Each leg of a load-carrying exoskeleton spreads sideways on a pin behind the pelvis. The pin is held in a bracket whose front face is the datum: a press-fit bore of 24.94 mm, 17 mm deep, with a 9 mm hole for an M8 screw through the bottom. In front of it swings a lever with two flanged bushes of 25 mm bore; the flanges' outer faces lie at 0 and 27 mm, and are 35 mm across. The leg's load of 430 N acts 145 mm in front of the datum, and the hip drive adds up to 180 N m in the same plane. The lever swings 32° in all, dry. Weight counts; 40 a year.

The pin is bent most at the bracket's face: 430 × 0.145 + 180 = 242 N m at the worst. The bushes fix the outside at 25 mm, but the core does little in bending, so I bore it to 20 mm. That section has 906 mm³, and the stress is about 270 MPa. Tempered 42CrMo4 carries this with margin. The bore takes out well over half of the shank's metal there.

It is turned from bar and ground, since the lined bushes want a smooth, true surface. The shank is 44.1 mm long: 17 in the bracket, 27 through the lever, and 0.1 mm of end play. A head 34 mm across and 2 thick keeps the lever on, and bears on the bush's flange. The bore stops 8 mm short of the far end, which is left solid for the M8 thread; that screw keeps the press fit from creeping out.

The model, in build123d:

```python
"""Hip pin. Hollow; the hip's peak torque and the load bend it to 270 MPa.

Drawn from under its head, z = 0, toward the bracket, whose front face lies at z = 27.1.
"""

from build123d import *

LEAD_IN = 0.5
PIN_THREAD = 12
LEVER_X = (120, 144)
HIP_PIN_D, HIP_HEAD, HIP_BUSH = 25, (34, 2), (25, 28, 11.5, 35)
HIP_PIN_BORE = 20
HIP_PIN_END = 8
HIP_SEAT = 17
SLIDE_X = (145.5, 156, 168)
THREAD = {2.5: (0.45, 2.9), 3: (0.5, 3.4), 4: (0.7, 4.5), 5: (0.8, 5.5), 6: (1, 6.6), 8: (1.25, 9)}
BASE = (Align.CENTER, Align.CENTER, Align.MIN)
UP = (0, 0, 1)
DOWN = (0, 0, -1)


def aimed(point, way):
    return Plane(point, z_dir=way).location


def rods(d, length, points, way=UP, mode=Mode.ADD):
    with Locations(*[aimed(point, way) for point in points]):
        Cylinder(d / 2, length, align=BASE, mode=mode)


def holes(d, depth, mouths, way=DOWN):
    rods(d, depth, mouths, way, Mode.SUBTRACT)


def tapped(m, depth, mouths, way=DOWN):
    """Threads, drilled two pitches deeper; in this pin they run out into the bore."""
    holes(m, depth, mouths, way)
    holes(m - THREAD[m][0], depth + 2 * THREAD[m][0], mouths, way)


def outline(points, plane=Plane.XY):
    with BuildSketch(plane) as sketch:
        with BuildLine():
            Polyline(*points, close=True)
        make_face()
    return sketch.sketch


def turned(points, mode=Mode.ADD):
    """Revolves a half section of (radius, z) about the z axis."""
    revolve(outline(points, Plane.XZ), Axis.Z, mode=mode)


def headed_pin(d, length, head, thread):
    """A pin with its head under z = 0, and a thread in its far end for the screw that holds it in the bracket."""
    turned([(0, -head[1]), (head[0] / 2 - LEAD_IN, -head[1]), (head[0] / 2, LEAD_IN - head[1]), (head[0] / 2, 0), (d / 2, 0),
            (d / 2, length - LEAD_IN), (d / 2 - LEAD_IN, length), (0, length)])
    tapped(thread, PIN_THREAD, [(0, 0, length)])


HIP_PIN_END_X = SLIDE_X[0] + HIP_SEAT
HIP_PIN_L = HIP_PIN_END_X - LEVER_X[0] + (HIP_BUSH[1] - HIP_BUSH[0]) / 2 + 0.1

with BuildPart() as pin:
    headed_pin(HIP_PIN_D, HIP_PIN_L, HIP_HEAD, 8)
    holes(HIP_PIN_BORE, HIP_HEAD[1] + HIP_PIN_L - HIP_PIN_END, [(0, 0, -HIP_HEAD[1])], UP)

result = pin.part
```
